An electrical cabinet stands beside a concrete sprayer, and its door must keep spray and dust out while air still enters through slots in it. Measure from the door's middle. The doorway is 558 × 898 mm, and with the door shut its frame lies 18 mm behind the door's inner skin. The slots fill an area 240 mm wide and 325 mm high round the middle. Outside, a hood that is open only below covers them. A lock passes through 230 mm to the right, at mid-height, and an earthing boss 22 mm across stands 170 mm left and 300 mm down. One hand must press the door shut. Design what keeps the spray and dust out, for 20 doors a year.

Sealing and filtering can share one piece of foam, so there is a single thing to replace when it clogs. It is cut from 25 mm sheet with a knife die and stuck to the door's inner skin.

The outer frame measures 578 × 918 mm and is 22 mm wide. Only its outer 10 mm meets the doorway's edge, where a 1 mm coat lies on it and the foam is squeezed from 25 to 17 mm; the rest bulges freely into the opening. Pressing the full width would need about twice the force.

A band 290 mm wide runs from top to bottom behind the slots and overlaps them by 25 mm on each side, so that all the air passes through foam. Between band and frame two gaps, each 122 mm wide, stay open. One clears the lock, the other the earthing boss. The foam must be open-celled, or the band wouldn't breathe. The hood keeps spray off the band, but not off the frame. Bare, and squeezed by only 28%, open-celled foam soaks up water and passes it on, so an uncoated frame would keep out dust but not spray. Once the foam is stuck in, the frame's outer edge is therefore coated with 1 mm of flexible silicone rubber, from the door's skin round onto the 10 mm that the doorway presses, and the coat must cure before the door is shut. The band stays bare. Each new seal needs a new coat. The model shows the foam as it is cut, without the coat.

The model, in build123d:

```python
"""Left door seal."""

from functools import cache
from build123d import *

SKIN_T = 2
DOOR_LAP = 26
FOAM_T, FOAM_W, FOAM_BITE = 25, 22, 10  # a door seal as cut, and how much of its width is pressed
LEFT_LEAF = (610, 950)
CUT = Mode.SUBTRACT


def both(size, middle=0):
    return middle - size, middle + size


def level(z):
    """Sketch in x, y; extrudes upward."""
    return Plane.XY.offset(z)


def outline(corners, plane=Plane.XY):
    """A sketch through corners (u, v), or (u, v, radius) where they are round."""
    with BuildSketch(plane, mode=Mode.PRIVATE) as sketch:
        Polygon(*[c[:2] for c in corners], align=None)
        for u, v, radius in (c for c in corners if len(c) == 3 and c[2]):
            fillet(sketch.vertices().sort_by_distance((u, v, 0))[0], radius)
    return sketch.sketch


def rect(us, vs, radius=0):
    return [(us[0], vs[0], radius), (us[1], vs[0], radius), (us[1], vs[1], radius), (us[0], vs[1], radius)]


def block(xs, ys, zs, radius=0, mode=Mode.ADD):
    extrude(outline(rect(xs, ys, radius), level(min(zs))), abs(zs[1] - zs[0]), mode=mode)


def door_seal(leaf):
    """A strip stuck inside the door. The doorway's edge presses only its outer part, so that a hand shuts the door."""
    for lap, mode in ((DOOR_LAP - FOAM_BITE, Mode.ADD), (DOOR_LAP - FOAM_BITE + FOAM_W, CUT)):
        extrude(outline(rect(both(leaf[0] / 2 - lap), both(leaf[1] / 2 - lap), 15 + DOOR_LAP - lap), level(-SKIN_T)), -FOAM_T, mode=mode)


@cache
def make_left_door_seal():
    # Keeps dust out, and spray too once 1 mm of silicone rubber coats its frame's outer edge and pressed face; its middle band is the filter mat behind the door's slots
    with BuildPart() as part:
        door_seal(LEFT_LEAF)
        block(both(145), both(LEFT_LEAF[1] / 2 - DOOR_LAP), (-SKIN_T - FOAM_T, -SKIN_T))
    return part.part


result = make_left_door_seal()
```
